We need a panel to close the back of a small robot's body and hold its charging board in. Seen from behind, measured from the centre line and the desk, in mm:

- The recess it fills is 24.6 wide, from 2.4 to 25.4 high, top corners cut 6.6 at 45°, and 2.2 deep. The body's back is flat to 9 either side, then rounds off at R7.
- Holes, 1.1 wide with a 0.3 chamfer, for 1.4 × 4 tapping screws (head 2.7 × 1.1, point 1.1 long): ±8.6 across, 5.1 and 18.4 high.
- USB-C socket, 8.94 × 3.26: 4.7 right, 12.0 high, mouth 1 past the recess floor. Plug bodies measure up to 12.35 × 6.5.
- Switch lever, 2 wide × 1.5 high: 5.7 left, 12.3 high, 2 of travel across, reaching 5.4 past the floor.
- Lamp, 3 round: 4.4 left, 16.8 high.

Pulling the plug drives the board's edge against the panel with 20 N, in line with the socket and 9.9 high. Build rate: 300 a year.

The panel has to finish flush and take a 20 N pull. It is a solid PLA filament print, 2.2 mm thick, with 0.15 mm of play all round and its outer face cut to the body's R7 corners. It prints flat on its inner face, so the plug's recess is open at the top.

That recess is 13 × 7.4 mm and leaves a 1 mm floor, level with the socket's mouth, so the plug seats fully. The opening in the floor is 9.5 × 3.8. The lever's slot is 5.4 × 2.5: lever, travel and 0.7 mm spare at each end. The lamp's hole is 3.3 mm, widened inside to lead the lamp in.

The socket is off centre, so the worst screw takes about 10 N. Of the 3 mm that it reaches into the body, its point and the hole's chamfer leave 1.6 mm of full thread. That is 10/(π × 1.4 × 1.6) = 1.4 MPa, where printed PLA bears over 10. The panel works harder: the board presses on the recess's floor below the opening, a ledge 1 mm thick and 1.8 mm high. With all 20 N at its edge, over the opening's 9.5 mm, it bends at 6 × 20 × 1.8/(9.5 × 1²) = 23 MPa, about half of what PLA printed flat bears. The screw heads are sunk, over 1 mm of plastic.

CAD program (FreeCAD, mm):

```python
"""Torso cover, drawn in its place on the robot: x runs left as seen from behind, y to the back, z up from the desk. The recess floor is at y = 10.8."""

import math
import FreeCAD as App
import Part
from FreeCAD import Vector

SIDES = (-1, 1)
PLAY = 0.15  # a side, round the panel and the lamp
MOUTH = 0.3
HEAD_Z = 65
SINK_FLOOR = 1
SMALL_CLEAR_D = 1.7
SMALL_SINK_D = 3.2
TORSO_W = 32
CHEST_Y = -15.8
BACK_Y = 13
TORSO_R = 3
BACK_R = 7
REBATE = (24.6, 2.4, 25.4, 6.6)
DOOR_Y = 10.8
DOOR_SCREW_X, DOOR_SCREW_ZS = 8.6, (5.1, 18.4)  # below and above the power board, whose pull they share
PORT_W, PORT_H, GRIP_W, GRIP_H, PORT_FLOOR = 9.5, 3.8, 13, 7.4, 1  # for a USB-C plug and its grip
LEVER_PLAY_X, LEVER_PLAY_Z = 0.7, 0.5  # a side, round the switch's lever over its whole travel
BOARD_T = 1
POWER_Z = 9.4
USB_X = -4.7
SWITCH_X = 5.7
USB_H = 3.26
LAMP_X = 4.4
LAMP_Z = 16.8
LAMP_D = 3
SLIDE_SWITCH_MID = 1.85  # height of the body's middle above the board
SLIDE_SWITCH_LEVER_X = 2  # lever size along the travel
SLIDE_SWITCH_LEVER_Y = 1.5  # lever size across
SLIDE_SWITCH_TRAVEL = 2  # travel from one position to the next
POWER_TOP = POWER_Z + BOARD_T
DOOR_SCREWS = [(s * DOOR_SCREW_X, z) for z in DOOR_SCREW_ZS for s in SIDES]

BACKWARD = Vector(0, 1, 0)


def gabled(width, sill, top, gable, play=0):
    """The recess's outline, a rectangle with its top corners cut, made smaller by the play."""
    x = width / 2 - play
    low, high = sill + play, top - play
    cut = gable - play * (2 - math.sqrt(2))  # the sloping sides move in by the play too
    points = [(-x, low), (x, low), (x, high - cut), (x - cut, high), (-x + cut, high), (-x, high - cut), (-x, low)]
    return Part.Face(Part.makePolygon([Vector(px, DOOR_Y, pz) for px, pz in points]))


def torso_column():
    """The torso's plan, drawn up past its top. The panel's outer face is cut to it."""
    column = Part.makeBox(TORSO_W, BACK_Y - CHEST_Y, HEAD_Z, Vector(-TORSO_W / 2, CHEST_Y, 0))
    back = [e for e in column.Edges if e.BoundBox.ZLength > 1 and e.CenterOfMass.y > BACK_Y - 0.01]
    column = column.makeFillet(BACK_R, back)
    front = [e for e in column.Edges if e.BoundBox.ZLength > 1 and e.CenterOfMass.y < CHEST_Y + 0.01]
    return column.makeFillet(TORSO_R, front)


def rounded_opening(x, y, z, width, height, radius):
    """A block with rounded corners, centred on x and z, that runs to the back from y."""
    block = Part.makeBox(width, BACK_Y - DOOR_Y, height, Vector(x - width / 2, y, z - height / 2))
    return block.makeFillet(radius, [e for e in block.Edges if e.BoundBox.YLength > 1])


cover = gabled(*REBATE, PLAY).extrude(BACKWARD * (BACK_Y - DOOR_Y))
cover = cover.common(torso_column())

usb_z = POWER_TOP + USB_H / 2
cover = cover.cut(rounded_opening(USB_X, DOOR_Y, usb_z, PORT_W, PORT_H, 1.5))
cover = cover.cut(rounded_opening(
    SWITCH_X, DOOR_Y, POWER_TOP + SLIDE_SWITCH_MID,
    SLIDE_SWITCH_LEVER_X + SLIDE_SWITCH_TRAVEL + 2 * LEVER_PLAY_X,
    SLIDE_SWITCH_LEVER_Y + 2 * LEVER_PLAY_Z, 0.4))
cover = cover.cut(rounded_opening(USB_X, DOOR_Y + PORT_FLOOR, usb_z, GRIP_W, GRIP_H, 2.5))

lamp = Vector(LAMP_X, DOOR_Y, LAMP_Z)
lamp_r = LAMP_D / 2 + PLAY
cover = cover.cut(Part.makeCylinder(lamp_r, BACK_Y - DOOR_Y, lamp, BACKWARD))
cover = cover.cut(Part.makeCone(lamp_r + MOUTH, lamp_r, MOUTH, lamp, BACKWARD))

for x, z in DOOR_SCREWS:
    cover = cover.cut(Part.makeCylinder(SMALL_CLEAR_D / 2, BACK_Y - DOOR_Y, Vector(x, DOOR_Y, z), BACKWARD))
    cover = cover.cut(Part.makeCylinder(
        SMALL_SINK_D / 2, BACK_Y - DOOR_Y - SINK_FLOOR, Vector(x, DOOR_Y + SINK_FLOOR, z), BACKWARD))

result = cover.removeSplitter()
Part.show(result)
```
